- Back plate of the last stage of a lift: it joins two upright tubes, four guide blocks and the hoisting belts' clamp.
- Datum: midway between the upper two guide blocks, on their face.
- Blocks: at x ±125, heights 0 and -155; each on four M6, 57 across and 45 high, screwed from the block's side.
- Opposite face: two tubes 50 wide at x ±125, tops at +94, to be welded on.
- Belt clamp, on the blocks' side: M6 at x ±62, heights +23 and -17. A third row at -57 must stay accessible.
- A cable chain's end, on the tubes' side: two M4 at x ±10, height 25.5.
- The fixed frame's inner faces are 380 apart.
- Load: 1.1 kN hanging, 3.8 kN in a braked stop, its centre up to 0.7 m in front.
- Two a year.

The overhanging load makes 1.1 kN × 0.7 m = 770 N m at rest, and at most 3.8 kN × 0.7 m = 2.7 kN m, in a braked stop. Over blocks 155 apart that is 17 kN a pair, 8.6 kN a block or 2.1 kN a screw, which an M6 carries easily, and all four blocks must lie in one plane. So the plate is laser cut from 10 mm S235, welded to its tubes, and only then ground flat to 9.5 and drilled. That thickness gives the M6 threads one and a half diameters.

The plate is 300 wide, but the blocks' outer screws sit at x = 153.5. Ears at block height widen it to 370 and leave 5 mm to the frame on each side. A third pair of ears follows at the same pitch of 155, and each ear has an 11 mm hole.

Two windows of 156 × 80 each save 0.9 kg. The upper one opens the way to the clamp's third row of screws. The 75 mm web above it carries the clamp and the chain's end.

The part in build123d (millimetres):

```python
"""Slide plate. The tubes' face is y = 0, the blocks' face y = 9.5; the brief's datum lies on the latter at z = -114."""

from build123d import *

FRONT = (0, -1, 0)
SIDES = (-1, 1)
CLEAR = {4: 4.5, 5: 5.5, 6: 6.6, 8: 9, 10: 11, 12: 13.5, 16: 17.5}  # ISO 273 medium
HANGING = (Align.CENTER, Align.CENTER, Align.MAX)


def row(count, pitch, middle=0):
    return [middle + (k - (count - 1) / 2) * pitch for k in range(count)]


def grid(a, b):
    return [(i * a / 2, j * b / 2) for i in SIDES for j in SIDES]


LIFT = (-550, 0)
BLOCK_BOLTS = grid(45, 57)
BUFFER_H = 20
CHAIN_BOLTS = (-10, 10)
CHAIN_END = 12.5
GRIND = 0.5  # a face that takes a lift rail or a guide block is ground after welding
LIFT_RAIL_X = 125
LIFT_PLATE_T = 10 - GRIND
LIFT_TOP = -BUFFER_H
PLATE_HALF = 150
WEB_PITCH = 155
EAR_ZS = row(3, WEB_PITCH, -269)[::-1]
LIFT_BLOCK_ZS, EAR_X, EAR_R, EAR_BASE, WINDOW_SIZE, SLIDE_PLATE_END = EAR_ZS[:2], 167, 18, 96, (156, 80), -499
CLAMP_ROWS = row(3, 40)
CLAMP_BOLT_X = 62
CLAMP_BOLTS = [(side * CLAMP_BOLT_X, z) for z in CLAMP_ROWS for side in SIDES]
ANCHOR_POST = (20, 60)
ANCHOR_POST_Z = -16
NUT_PLATE_Z = -97
ANCHOR_Z = NUT_PLATE_Z + LIFT[0] - BUFFER_H - ANCHOR_POST[1] / 2 - ANCHOR_POST_Z
SLIDE_CLAMP_Z = ANCHOR_Z - LIFT[0]
LIFT_CHAIN_TOP = -76


def drill(points, out, diameter, depth):
    """Holes into the face that looks toward out. A hole of a thread's size is tapped."""
    with Locations(*[Plane(origin=p, z_dir=out) for p in points]):
        Cylinder(diameter / 2, depth, align=HANGING, mode=Mode.SUBTRACT)


def upright(points, y, x=0, z=0):
    return [(x + u, y, z + v) for u, v in points]


def mirrored(half):
    return half + [(-u, v) for u, v in half[::-1]]


def outline(points, radius=0):
    """A face through the points, with rounded corners."""
    turn = sum(a[0] * b[1] - a[1] * b[0] for a, b in zip(points, points[1:] + points[:1]))
    face = Face(Wire.make_polygon(points if turn > 0 else points[::-1]))
    return face.fillet_2d(radius, face.vertices()) if radius else face


LIFT_WINDOW_ZS = [z - WEB_PITCH / 2 for z in EAR_ZS[:2]]


def block_holes(heights):
    return [(side * LIFT_RAIL_X + across, z + along) for side in SIDES for z in heights for along, across in BLOCK_BOLTS]


half = [(PLATE_HALF, SLIDE_PLATE_END)]
for z in EAR_ZS[::-1]:
    half += [(PLATE_HALF, z - EAR_BASE / 2), (EAR_X + EAR_R, z - 20), (EAR_X + EAR_R, z + 20), (PLATE_HALF, z + EAR_BASE / 2)]
half += [(PLATE_HALF, LIFT_TOP), (WINDOW_SIZE[0] / 2, LIFT_TOP), (WINDOW_SIZE[0] / 2, EAR_ZS[0] + WEB_PITCH / 2 - WINDOW_SIZE[1] / 2)]
with BuildPart() as plate:
    with BuildSketch(Plane.XZ):
        add(outline(mirrored(half), EAR_R))
        with Locations(*[(0, z) for z in LIFT_WINDOW_ZS]):
            RectangleRounded(*WINDOW_SIZE, 25, mode=Mode.SUBTRACT)
    extrude(amount=-LIFT_PLATE_T)
    drill([(side * (EAR_X + 4), 0, z) for side in SIDES for z in EAR_ZS], FRONT, CLEAR[10], LIFT_PLATE_T)
    drill(upright(block_holes(LIFT_BLOCK_ZS), 0), FRONT, 6, LIFT_PLATE_T)
    drill(upright(CLAMP_BOLTS[2:], 0, z=SLIDE_CLAMP_Z), FRONT, CLEAR[6], LIFT_PLATE_T)
    drill([(x, 0, LIFT_CHAIN_TOP - CHAIN_END) for x in CHAIN_BOLTS], FRONT, 4, LIFT_PLATE_T)

result = plate.part
```
